The side knob of a spray gun sets the width of the fan, and this fitting holds that knob in the body. Datum is the body's port face.

Inward, the port is 10.8 mm across for 2 mm, with a chamfered mouth, then M10×1 to 8 mm deep. The face round it is 15.4 mm across.

The knob's stem has an M6×0.75 thread. Outside that it is 6.9 mm across, starting 2.7 mm out, with a groove 5.4 mm across for a 1 mm O-ring from 3.7 to 5.2 mm. The knob's underside is 8.5 mm out. These are fully open positions; everything moves in 1.5 mm to close. A 7 mm clip on the stem must stop against the fitting 6.5 mm inside the port.

Air is at 6 bar, and neither joint may leak. It is unscrewed for cleaning. Needed yearly: 50,000.

A threaded sleeve with spanner flats is bar work: brass, turned from 14 mm hexagon and nickel-plated against paint and handling.

The M10×1 thread ends 6.5 mm inside the port, and that end face is the clip's stop. Next to the hexagon, an 8.4 mm neck leaves 1.2 mm in the port's counterbore, which squeezes a 1.5 mm O-ring by a fifth. The neck also serves as the thread's run-out.

Inside, the M6×0.75 thread runs 7 mm, up to 0.5 mm outside the face. Beyond it a smooth 7 mm bore takes the stem's O-ring, squeezed to 0.8 mm. The step lies 0.7 mm clear of the stem's shoulder when the knob is closed. The hexagon is 4 mm thick. A 10 mm collar carries the bore out to 6.3 mm, where a flared mouth lets the O-ring in; the closed knob still clears it by 0.7 mm.

The part in OpenSCAD (millimetres):

```openscad
// Fan housing.

$fn = 96;

HOUSING_THREAD = [10, 1];
FAN_THREAD = [6, 0.75];
RELIEF = 2;  // length of a thread's relief
HOUSING_AF = 14;
HOUSING_HEX = 4;
HOUSING_OUT = 6.3;
HOUSING_IN = 6.5;
HOUSING_NECK = 8.4;
HOUSING_BORE = 7;
HOUSING_STEP = 0.5;
eps = 0.01;

function reversed(list) = [for (i = [len(list) - 1 : -1 : 0]) list[i]];

// A body of revolution about z, from [diameter, z] with z rising.
module turned(outside, inside) {
    rotate_extrude()
        polygon([for (p = concat(outside, reversed(inside))) [p[0] / 2, p[1]]]);
}

module hexagon(af, low, high) {
    translate([0, 0, low])
        cylinder(d = af / cos(30), h = high - low, $fn = 6);
}

// Turned outline of a hexagon with chamfered ends.
function hex_outline(af, low, high) =
    let (
        corners = af / cos(30),
        edge = round((corners - af) / 2 * tan(30) * 100) / 100
    )
    [[af, low], [corners, low + edge], [corners, high - edge], [af, high]];

// Turned outline of a thread that runs from its tip up to a shoulder.
function screw_outline(thread, tip, shoulder, neck) =
    let (d = thread[0], pitch = thread[1])
    [
        [d - 1.4 * pitch, tip],
        [d, tip + 0.7 * pitch],
        [d, shoulder - RELIEF],
        [neck, shoulder - RELIEF],
        [neck, shoulder]
    ];

HOUSING_OUTLINE = concat(
    screw_outline(HOUSING_THREAD, -HOUSING_IN, 0, HOUSING_NECK),
    hex_outline(HOUSING_AF, 0, HOUSING_HEX),
    [[10, HOUSING_HEX], [10, HOUSING_OUT - 0.3], [9.4, HOUSING_OUT]]
);
HOUSING_INSIDE = [
    [FAN_THREAD[0], -HOUSING_IN],
    [FAN_THREAD[0], HOUSING_STEP],
    [HOUSING_BORE, HOUSING_STEP],
    [HOUSING_BORE, HOUSING_OUT - 0.5],
    [HOUSING_BORE + 0.4, HOUSING_OUT]
];

intersection() {
    turned(HOUSING_OUTLINE, HOUSING_INSIDE);
    hexagon(HOUSING_AF + 0.002, -HOUSING_IN - eps, HOUSING_OUT + eps);
}
```
